- Driving half of a slip clutch in a toy robot's wheel. It is also the wheel's bearing and keeps the wheel on.
- Z runs outward from the axle bearing's outer face.
- Steel axle end: 2.8 mm, knurled, Z 0.2 to 4.7.
- The acetal wheel has a 5.7 mm bore, 3.55 mm long, and needs 0.3 mm end play.
- Two opposite spring arms of the wheel, Z 1.0 to 5.5, point inward with 90° noses, tip radius 0.3 mm. Unloaded, the tips stand 5.3 mm from the axis. Rate 5.3 N/mm each.
- It should lie still to 15 mN m and slip at about 60, both ways.
- Wheel load 25 N, and 20 N sideways at the tread, 17.9 mm from the axis. A wall stands at Z 6.5.
- 200,000 a year.

One moulding does all three jobs. A 5.6 mm sleeve carries the wheel with 0.05 mm of play a side. When a sideways shove pushes the wheel in against the axle bearing, the sleeve's 0.3 mm chamfer leaves 3.05 mm of contact, and its ends are loaded to about 6 x 358 / (5.6 x 3.05²) = 41 MPa, just under the 45 MPa or so at which moist nylon yields. A 12 mm star at its outer end holds the wheel on, and starts at Z 3.85 to leave the 0.3 mm of end play.

The star has twelve notches, an even number, so the two opposite noses drop in together. They are 0.6 mm deep with 45° flanks on both sides, which gives the same slip torque each way. Near the crest the arms are lifted about 0.6 mm and press with 3.2 N each. With friction of 0.2 that makes 2 x 3.2 x 1.5 x 6 mm = 58 mN m.

Nylon suits a part that slides on acetal. The bore is 0.04 mm tight on the knurl and blind, with a 1 mm floor, so pressing it home on the axle's end sets the wheel's play.

The model, in OpenSCAD:

```openscad
// Clutch star. Z counts from the middle of the robot: the axle bearing's outer face, Z 0 in the brief, is at 24.5 here.

$fn = 96;
eps = 0.01;

seat_play = 0.1;
end_play = 0.2;
track = 55;
ridge_w = 1.5;
star_d = 12;
star_notches = 12;
notch_depth = 0.6;
sleeve_d = 5.6;
sleeve_chamfer = 0.3;
case_rim = 21.5;
axle_end = 29.2;
nose_d = 2.8;
star_cap = 1;
bush_length = 3;
press = 0.04;
hub_start = case_rim + bush_length + end_play;
star_z = (track + ridge_w) / 2 + seat_play;


// The chamfer at the mouth of a bore that runs up from z = 0.
module lead_in(d, size = 0.2) {
    translate([0, 0, -eps])
        cylinder(h = size + eps, r1 = d / 2 + size + eps, r2 = d / 2);
}

module star_profile() {
    r = star_d / 2;
    difference() {
        circle(r);
        for (i = [0 : star_notches - 1])
            rotate(i * 360 / star_notches)
                translate([r - notch_depth, 0])
                    polygon([[0, 0], [1, -1], [1, 1]]);
    }
}

module sleeve() {
    r = sleeve_d / 2;
    height = star_z - hub_start + eps;
    rotate_extrude()
        polygon([
            [0, 0],
            [r - sleeve_chamfer, 0],
            [r, sleeve_chamfer],
            [r, height],
            [0, height]
        ]);
}

// Pressed on the axle; the wheel turns on its sleeve and is kept on by its star.
module clutch_star() {
    end = axle_end + star_cap;
    bore_d = nose_d - press;
    difference() {
        union() {
            translate([0, 0, star_z])
                linear_extrude(end - star_z)
                    star_profile();
            translate([0, 0, hub_start])
                sleeve();
        }
        translate([0, 0, hub_start]) {
            translate([0, 0, -eps])
                cylinder(h = axle_end - hub_start + eps, d = bore_d);
            lead_in(bore_d);
        }
    }
}

clutch_star();
```
